Under a robot's water tank hangs a wiping cloth that has to stay damp for over an hour, with no pump or valve. Three of these parts feed it.
- Each sits in a round pocket in the tank's underside, 7.5 across and 2.4 deep. Water reaches the pocket's floor through a 3 mm hole.
- The cloth's face lies 0.5 below the tank's underside, and the space between is open, 10 across, round each pocket.
- Water stands up to 42 mm above.
- The three together should pass about 2.5 ml a minute.
- The part must stay put when the cloth is peeled off.
- 600,000 a year.

About 0.8 ml a minute through each pocket is far less than an open 3 mm hole would pass, so the part has to throttle the water as well as carry it. Felt does both: its fibres hold the water back and draw it on into the cloth.

From the pocket's floor to the cloth is 2.4 + 0.5 = 2.9 mm. A disc 3 mm thick bridges that and presses 0.1 into the cloth, so the water has no gap to cross. At 8 mm across it is half a millimetre larger than its pocket. That pinch holds it without glue, which would clog the felt, and stops water from running past its edge.

Plain discs are cut from sheet with a steel-rule die. The flow depends on the felt's density, and is to be tested with the tank full and nearly empty.

CAD program (CadQuery, mm):

```python
"""Wick."""

import cadquery as cq

WICK_D = 8

result = cq.Workplane("XY").circle(WICK_D / 2).extrude(3)
```
